A cast cap covers the shoulder motor of a painting robot, and paint mist must stay out of the joint between cap and turret. Both faces are milled flat. Their common outline is a band drawn round two circles: radius 98 mm on the shoulder axis, and radius 62 mm centred 72 mm behind and 88 mm below it. The turret's rim is 7 mm wide inside that outline and the cap's is 4 mm.

Four M5 screws pass through the joint. From the axis, as distance behind and height, they are at (−92, 0), (46, 80), (128, −88) and (53, −141) mm, each 6 mm inside the outline. The turret has a 14 mm boss round each. Leave a closed gap of about 0.8 mm. Grease may reach the joint, and the cap comes off for service. One per robot, 300 robots a year.

Milled faces need only a thin seal: 1 mm NBR sheet, squeezed by a fifth to the 0.8 mm gap. NBR stands up to the grease. The piece is flat and is cut from sheet.

The band follows the common outline and is 7 mm wide, like the turret's rim, so it covers the cap's narrower rim with some to spare.

The screws set the one real difficulty. A 5.5 mm hole, 6 mm inside the edge, reaches 8.75 mm in and would break out through a 7 mm band. The rubber therefore widens to a 14 mm eye round each screw, the size of the turret's boss, which keeps the hole closed. The eyes are trimmed where they would pass the outer edge, so nothing shows outside the cap.

The model, in FreeCAD:

```python
"""Shoulder gasket, flat on z = 0. x runs toward the robot's rear and y up; the shoulder axis is at (-200, 500), not at the origin."""

import math

import FreeCAD as App
import Part
from FreeCAD import Vector

SHOULDER_H, SHOULDER_OUT = 500, 200  # the shoulder axis above the robot's foot, and ahead of the upright axis that the turret turns on
GASKET_T = 1
CLEARANCE = {3: 3.4, 4: 4.5, 5: 5.5, 6: 6.6, 8: 9, 10: 11, 12: 14, 16: 18}


def polar(r, angle):
    return r * math.cos(math.radians(angle)), r * math.sin(math.radians(angle))


SHOULDER = (-SHOULDER_OUT, SHOULDER_H)
TURRET_WALL = 8
CAP_OUTLINE = [(*SHOULDER, 98), (-128, 412, 62)]  # round the motor, and the lobe for its leads
CAP_SCREW_WAYS = [(0, 180), (0, 60), (1, 0), (1, 250)]  # circle of the outline, and angle on it
CAP_SCREWS = [(CAP_OUTLINE[k][0] + polar(CAP_OUTLINE[k][2] - 6, a)[0], CAP_OUTLINE[k][1] + polar(CAP_OUTLINE[k][2] - 6, a)[1]) for k, a in CAP_SCREW_WAYS]


def wrap(circles, grow=0):
    """The face that a band makes round circles (x, y, radius), taken anticlockwise."""
    discs = [(Vector(x, y, 0), r + grow) for x, y, r in circles]
    pairs = list(zip(discs, discs[1:] + discs[:1]))
    ways = [math.degrees(math.atan2((b - a).y, (b - a).x) - math.acos((p - q) / (b - a).Length)) for (a, p), (b, q) in pairs]
    edges = []
    for k, ((a, p), (b, q)) in enumerate(pairs):
        on, off = ways[k - 1], ways[k]
        arc = [a + Vector(*polar(p, angle), 0) for angle in (on, on + (off - on) % 360 / 2, off)]
        edges.append(Part.Arc(*arc).toShape())
        edges.append(Part.LineSegment(arc[-1], b + Vector(*polar(q, off), 0)).toShape())
    return Part.Face(Part.Wire(edges))


outside = wrap(CAP_OUTLINE)
inside = wrap(CAP_OUTLINE, 1 - TURRET_WALL)
holes = CAP_SCREWS
m = 5
eye = 14

up = Vector(0, 0, GASKET_T)
eyes = [Part.makeCylinder(eye / 2, GASKET_T, Vector(x, y, 0)) for x, y in holes]
screws = [Part.makeCylinder(CLEARANCE[m] / 2, GASKET_T, Vector(x, y, 0)) for x, y in holes]

# the opening stops short of the eyes round the screws
opening = inside.extrude(up).cut(eyes)
gasket = outside.extrude(up).cut(opening).cut(screws).removeSplitter()

result = gasket
Part.show(result)
```
